In a toy's spring motor, this part lets the winding arbor turn freely one way and drive the main wheel the other way. Origin on the arbor's axis, seen from the arbor's riveted end.

- Arbor seat: 2.5 mm square, corners rounded to 3.4 mm diameter, 0.6 mm long before its end is riveted over. As drawn, the square is turned 35° clockwise.
- The spring turns the arbor clockwise with up to 49 N mm; winding goes the other way, by hand.
- Pawl: 0.6 mm thick, in the same plane, pivoted at (4.6, 3.9) in a 1.6 mm radius eye. Its beak has a flat face along x = 0.02 from y 2.83 upward, and a light spring holds it inward.
- The main wheel's face is 0.05 mm below.
- Slack after letting go of the key: no more than an eighth of a turn.
- Lightly oiled; 20,000 a year.

An eighth of a turn is 45°. The beak swings back 0.1 mm as it lifts, so a tooth must pass it by nearly 2° before it drops in. Eight teeth would therefore just miss; I take ten, which gives 36 + 2 = 38° and still leaves teeth large enough for a stamping die.

Each tooth has a radial driving face from 2.8 to 3.6 mm radius and a straight back that lifts the pawl in winding. The beak reaches down to 2.83 mm, so it covers nearly the whole 0.8 mm face. At 3.2 mm mean radius the spring pushes with 49 / 3.2 = 15.3 N, which is 15.3 / (0.77 × 0.6) = 33 MPa on the face, low enough for mild steel.

The wheel is 0.6 mm thick, level with the pawl and as long as the seat. The square hole has 0.05 mm of play, and 1.1 mm of steel remains between its corners and the tooth roots. The 3.6 mm tips stay clear of the pawl's eye. It is blanked, tumbled and zinc plated.

CAD program (build123d, mm):

```python
"""Ratchet wheel."""

import math
from build123d import *

LAP = 0.05  # play of the square hole on the arbor
STAGES = ((0.4, 52, 8, 145), (0.3, 44, 8, 85), (0.3, 40, 8, 48))  # module, wheel, pinion, direction to the next shaft
ARBOR_SQUARE = 2.5
ARBOR_SEAT_D = 3.4
MAIN_T = 0.6
RATCHET_TEETH, RATCHET_R = 10, (2.8, 3.6)


def polar(length, angle, start=(0, 0)):
    return (start[0] + length * math.cos(math.radians(angle)), start[1] + length * math.sin(math.radians(angle)))


def outline(corners):
    """A polygon whose corners may carry a radius: (x, y) or (x, y, r)."""
    if sum(a[0] * b[1] - a[1] * b[0] for a, b in zip(corners, [*corners[1:], corners[0]])) < 0:
        corners = corners[::-1]
    with BuildSketch() as sketch:
        Polygon(*[c[:2] for c in corners], align=None)
        for c in corners:
            if len(c) > 2:
                fillet(sketch.vertices().sort_by_distance(c[:2])[0], c[2])
    return sketch.sketch


def square(across_flats, diameter):
    """A square on a shaft, with its corners left round."""
    with BuildSketch() as sketch:
        Rectangle(across_flats, across_flats)
        Circle(diameter / 2, mode=Mode.INTERSECT)
    return sketch.sketch


def pad(plane, sketch, start, end, mode=Mode.ADD):
    extrude(plane.offset(start) * sketch, amount=end - start, dir=plane.z_dir, mode=mode)


def cut(plane, sketch, start, end):
    pad(plane, sketch, start, end, Mode.SUBTRACT)


SPRING_WAY = STAGES[0][3] - 180

corners = [polar(r, 90 + 360 * k / RATCHET_TEETH) for k in range(RATCHET_TEETH) for r in RATCHET_R]
with BuildPart() as ratchet:
    pad(Plane.XY, outline(corners), 0, MAIN_T)
    cut(Plane.XY, Rot(0, 0, SPRING_WAY) * square(ARBOR_SQUARE + LAP, ARBOR_SEAT_D + LAP), 0, MAIN_T)

result = ratchet.part
```
